If a robot's elbow overruns, a dog on the forearm side must be stopped at both ends of its travel by one fixed part in the upper arm.

Datum: the elbow axis; x out through the part's middle, z up from the reducer ring's face.
- Dog: 26 mm wide, sweeping radii 44 to 59. Its middle line is 35° from the x axis, on either side, as it meets a buffer; a blow squeezes the buffer by a third and carries the dog up to 3° further.
- Between dog and part, each side has a glued polyurethane buffer, 15 × 15 and 7 thick, centred at radius 49.
- Pocket in the arm's aluminium wall, which begins at radius 61: x from 44 to 67, 32 wide, corners of radius 5.5, open up to z = 22.
- One M4 reducer screw at x = 51 can hold the part on the ring.
- The elbow housing passes at z = 23.
- Blow: about 13 kN square to a buffer.

One M4 can't take 13 kN, so the pocket must. The block fills it with 0.04 mm of play on each side, and the screw only keeps it there.

Its two working faces slope at 35°, parallel to the dog at each end of travel and 13 + 7 = 20 mm from the dog's middle line. Each is 16.7 mm long, enough for a 15 mm buffer. A blow on one face drives the block outward and sideways, into the opposite corner of the pocket. The sideways part is 13 × cos 35° = 10.6 kN on 8.1 × 20 mm, or 65 MPa on the aluminium.

It is milled from S355, 20 mm thick, which leaves 3 mm to the elbow housing, and then zinc-plated. A counterbore 5 mm deep sinks the screw head out of the way.

The model, in FreeCAD:

```python
"""J3 stop block."""

import math
import FreeCAD as App
import Part
from FreeCAD import Vector

CLEAR = {2.5: 2.9, 3: 3.4, 4: 4.5, 5: 5.5, 6: 6.6, 10: 11}
PLAY = 0.04  # between the block and each wall of its pocket


def polar(r, angle, about=(0, 0)):
    return about[0] + r * math.cos(math.radians(angle)), about[1] + r * math.sin(math.radians(angle))


RANGE = {"J1": (-170, 170), "J2": (-100, 135), "J3": (-119, 169), "J4": (-190, 190), "J5": (-120, 120), "J6": (-360, 360)}
RING_PCD = 102
OVERRUN = 1
J3_STOPS = (RANGE["J3"][0] - OVERRUN, RANGE["J3"][1] + OVERRUN)
J3_BUFFER = (15, 15, 7)
J3_STOP_RADIUS, J3_DOG_WIDTH, J3_DOG_SPAN, J3_BLOCK, J3_BLOCK_BACK, J3_BLOCK_HALF, J3_BLOCK_CORNER = 49, 26, (44, 59), 20, 67, 16, 5.5
J3_BLOCKED = 180 - (J3_STOPS[1] - J3_STOPS[0]) / 2  # from the x axis to the dog's middle line as it meets a buffer
J3_BLOCK_FACE = J3_DOG_WIDTH / 2 + J3_BUFFER[2]


def beside_dog(radius, angle, gap, about=(0, 0)):
    """The spot that lies by gap anticlockwise of a dog's middle line."""
    return polar(gap, angle + 90, polar(radius, angle, about))


half, back = J3_BLOCK_HALF - PLAY, J3_BLOCK_BACK - PLAY
(x, y), slope = beside_dog(J3_STOP_RADIUS, J3_BLOCKED, -J3_BLOCK_FACE), math.tan(math.radians(J3_BLOCKED))
flank = [(back, half), (x + (half - y) / slope, half), (J3_DOG_SPAN[0], y + (J3_DOG_SPAN[0] - x) * slope)]
outline = [Vector(u, v, 0) for u, v in flank] + [Vector(u, -v, 0) for u, v in flank[::-1]]
block = Part.Face(Part.makePolygon(outline + outline[:1])).extrude(Vector(0, 0, J3_BLOCK))

# upright edges at the back
corners = [e for e in block.Edges
           if abs(e.CenterOfMass.x - back) < 0.01 and abs(e.CenterOfMass.z - J3_BLOCK / 2) < 0.01]
block = block.makeFillet(J3_BLOCK_CORNER, corners)

j3_block_counterbore = Part.makeCylinder(7.5 / 2, 5 + 1, Vector(RING_PCD / 2, 0, J3_BLOCK - 5))
j3_block_hole = Part.makeCylinder(CLEAR[4] / 2, J3_BLOCK + 2, Vector(RING_PCD / 2, 0, -1))

result = block.cut(j3_block_counterbore).cut(j3_block_hole)
Part.show(result)
```
